Two fabric dust covers each end in a thin flap, and every flap needs something to press it down evenly. Two flaps lie on the stage's end walls and two on the moving carriage; I want one part for all four places.

Measured from the middle of a seat: the wall seats are 89 × 6.5 mm, with M2 threads at x = 0 and ±29. The carriage seats are 88 × 6 mm, with M2 threads at x = ±17 and ±29. The flaps are 84 mm wide and 0.15 thick. A rim or the table passes 2 mm above the seat, so nothing, screw heads included, may rise that far.

The pull from the fabric is slight. The covers come off for greasing, so the clamps must survive repeated removal. 1,200 a year.

One strip with five holes, at 0, ±17 and ±29 mm, fits both thread patterns. A wall uses three of them and the carriage four, so there is a single part to stock.

It is 84 × 6 mm, as wide as the flap and within both seats. With 1.5 mm of thickness on 0.15 mm of fabric its top lies 0.35 mm below whatever passes above. That rules out raised heads, so each hole is 2.4 mm with a countersink about 1 mm deep, and the M2 heads end flush.

I choose 304 stainless sheet: it is stiff enough to press between screws up to 34 mm apart and does not rust when handled. The outline is laser-cut with 1 mm corner radii. The holes are drilled and countersunk in a jig, then the strip is tumbled so that no burr cuts the fabric, and blackened.

The part in FreeCAD (millimetres):

```python
"""Bellows strip."""

import FreeCAD as App
import Part
from FreeCAD import Vector


def grid(xs, ys):
    return [(x, y) for x in xs for y in ys]


def both(value, about=0):
    return (about - value, about + value)


CLEARANCE = {2: 2.4, 2.5: 2.9, 3: 3.4, 4: 4.5, 6: 6.6}
SUNK_HEAD = {2: (4.48, 1.3), 2.5: (5.6, 1.5), 4: (8.96, 2.5)}  # ISO 10642: head diameter, key
STRIP_L = 84
STRIP_W = 6
STRIP_T = 1.5
STRIP_R = 1
STRIP_INNER, STRIP_OUTER = 17, 29
WALL_XS, RIB_XS = (0, *both(STRIP_OUTER)), (*both(STRIP_INNER), *both(STRIP_OUTER))
STRIP_XS = sorted({*WALL_XS, *RIB_XS})


def top(z, places):
    """Places (x, y) on a face that looks up."""
    return [Vector(x, y, z) for x, y in places]


def hole(part, place, d, depth, lead_in=0):
    part = part.cut(Part.makeCylinder(d / 2, depth, place - Vector(0, 0, depth)))
    if lead_in:
        part = part.cut(Part.makeCone(d / 2, d / 2 + lead_in, lead_in, place - Vector(0, 0, lead_in)))
    return part


def countersunk(part, place, size, d, depth):
    return hole(part, place, d, depth, lead_in=(SUNK_HEAD[size][0] - d) / 2)


strip = Part.makeBox(STRIP_L, STRIP_W, STRIP_T, Vector(-STRIP_L / 2, -STRIP_W / 2, 0))
strip = strip.makeFillet(STRIP_R, [e for e in strip.Edges if e.BoundBox.ZLength > STRIP_T / 2])
for place in top(STRIP_T, grid(STRIP_XS, [0])):
    strip = countersunk(strip, place, 2, CLEARANCE[2], STRIP_T)

result = strip.removeSplitter()
Part.show(result)
```
